- Joins a wind turbine's hub directly to its magnet rotor. Positions run upwind from the stator's back face.
- Magnet rotor: four steel packets, 17 mm bore, filling -2 to 28 mm. Its magnets stand like spokes, with inner ends 16.5 mm from the axis; flux that leaks through the shaft is lost.
- Two bearings, 20 mm bore, with a spacer between them: 34 to 68 mm. Their inner rings are 27 mm across.
- Then a loose collar and a rain cup, up to 73 mm, and the hub, 20 mm bore, up to 97.5 mm, with a 6 x 6 x 22 mm key.
- One 3 mm washer and an M16 locknut at 50 N·m clamp hub, collar and inner rings. Something must hold the shaft meanwhile.
- Nose cone: inner end at 147 mm. Brush gear: behind -10 mm.
- 27 N·m torque, 450 N thrust; the front end is damp.
- 20,000 a year.

The damp front end and the leaking flux point to the same material: 304 doesn't rust there and is only weakly magnetic. At this volume the blank is cold-formed from wire, with its socket and a rolled M16 thread. Turning, a milled keyway and grinding under the bearings finish it.

A 26.5 mm collar from 28 to 34 mm does two jobs: the packets are pressed against its back, and the nut pulls the bearings against its front. It stays within their inner rings.

The packets' seat is 17.06 mm for a press fit, the bearings' 20.01 mm, and the hub's 19.97 mm so that the hub slides on. The hub's seat ends 0.6 mm short of the washer, so the nut clamps the hub and not the shaft's own step.

An 8 mm hexagon socket in the front end takes a key while the nut is turned. Braking twists the shaft most in the 16.5 mm undercut behind the collar, to 31 MPa.

CAD program (OpenSCAD, mm):

```openscad
// Shaft. Core seat with a straight knurl, which is drawn plain, collar, ground bearing seat, keyed hub seat and rolled M16 end. The stator's back is z = 0

$fn = 96;
eps = 0.01;

CHAMFER = 0.5;  // on the rear end of the rotor core's seat
SEAT_FIT = 0.01;  // ISO 286 k5 under the bearings' inner rings
RELIEF_W = 2;  // DIN 509 undercut where the bearings' and the rotor core's seats meet the collar
RELIEF_DEPTH = 0.25;
HUB_BOSS_T = 24;
HUB_BORE = 20;
HUB_PLAY = 0.03;
HUB_PAD = 0.5;
KEY_W = 6;
KEY_L = 22;
KEY_DEPTH = 3.5;
SHAFT_THREAD = 16;
SHAFT_PITCH = 2;
THREAD_BLANK_D = SHAFT_THREAD - 0.65 * SHAFT_PITCH;  // the thread is rolled up from this
SOCKET_FLATS = 8;  // for the key that holds the shaft while its nut is turned
SOCKET_L = 8;
STACK = 28;
STATOR_SPIGOT = 9;  // the stack stands out of the cover and centres it in the body
CORE_BORE = 17;
COLLAR_D = 26.5;
SHAFT_TAIL = 2;
KNURL_PRESS = 0.06;
MAIN_BEARING = [20, 42, 12];  // 6004-2RZ, whose seals don't rub, so that the rotor starts
BEARING_GAP = 10;
BEARING_PITCH = MAIN_BEARING[2] + BEARING_GAP;
SLINGER_T = 0.8;
NOSE_GAP = 1.2;
COVER_L = 43;
COVER_BOSS_L = 19;
COVER_LIP = 3;
JOINT_S = 62;
HUB_END_L = 50;
STACK_S = JOINT_S - STATOR_SPIGOT;
FACE_S = JOINT_S + COVER_L;
LIP_S = FACE_S + COVER_BOSS_L - COVER_LIP;
BEARING_S = LIP_S - MAIN_BEARING[2] - BEARING_PITCH;
SLINGER_S = LIP_S + COVER_LIP + NOSE_GAP;
HUB_S = SLINGER_S + SLINGER_T + HUB_PAD;
HUB_FRONT_S = HUB_S + HUB_BOSS_T;
SHOULDER_S = HUB_FRONT_S - 0.6;  // the hub's seat ends short of the nut's washer
KEY_S = HUB_S + KEY_L / 2 + 0.3;
THREAD_S = HUB_FRONT_S + SHAFT_PITCH;
SHAFT_END_S = HUB_S + HUB_END_L;

hub = (HUB_BORE - HUB_PLAY) / 2;
seat = (MAIN_BEARING[0] + SEAT_FIT) / 2;
core = (CORE_BORE + KNURL_PRESS) / 2;
collar = COLLAR_D / 2;
blank = THREAD_BLANK_D / 2;
crest = SHAFT_THREAD / 2;

bearing = BEARING_S - STACK_S;
lip = LIP_S - STACK_S;
key = KEY_S - STACK_S;
neck = SHOULDER_S - STACK_S;
thread = THREAD_S - STACK_S;
end = SHAFT_END_S - STACK_S;

// The (r, z) outline of a groove or sleeve between two diameters.
module band(inner_d, outer_d, start, width) {
    translate([inner_d / 2, start])
        square([(outer_d - inner_d) / 2, width]);
}

// The turned (r, z) outline, from the rotor core's end to the thread's.
module half_section() {
    difference() {
        polygon([
            [0, -SHAFT_TAIL],
            // rotor core's seat and collar
            [core - CHAMFER, -SHAFT_TAIL],
            [core, 1 - SHAFT_TAIL],
            [core, STACK],
            [collar, STACK],
            // bearings' and hub's seats
            [collar, bearing],
            [seat, bearing],
            [seat, lip],
            [hub, lip + 1],
            [hub, neck - 0.6],
            [hub - 0.3, neck],
            // threaded end
            [blank, neck],
            [blank, thread],
            [crest, thread],
            [crest, end - 1],
            [blank, end - 1],
            [blank - 1, end],
            [0, end]
        ]);
        band(MAIN_BEARING[0] - 2 * RELIEF_DEPTH, COLLAR_D, bearing, RELIEF_W);
        band(CORE_BORE - 2 * RELIEF_DEPTH, COLLAR_D, STACK - RELIEF_W, RELIEF_W);
    }
}

module keyway() {
    translate([0, HUB_BORE / 2 - KEY_DEPTH, key])
        rotate([-90, 0, 0])
            linear_extrude(KEY_W)
                hull()
                    for (side = [-1, 1])
                        translate([0, side * (KEY_L - KEY_W) / 2])
                            circle(d = KEY_W);
}

module socket() {
    translate([0, 0, end - SOCKET_L])
        cylinder(r = SOCKET_FLATS / 2 / cos(30), h = SOCKET_L + eps, $fn = 6);
}

module shaft() {
    difference() {
        rotate_extrude()
            half_section();
        keyway();
        socket();
    }
}

shaft();
```
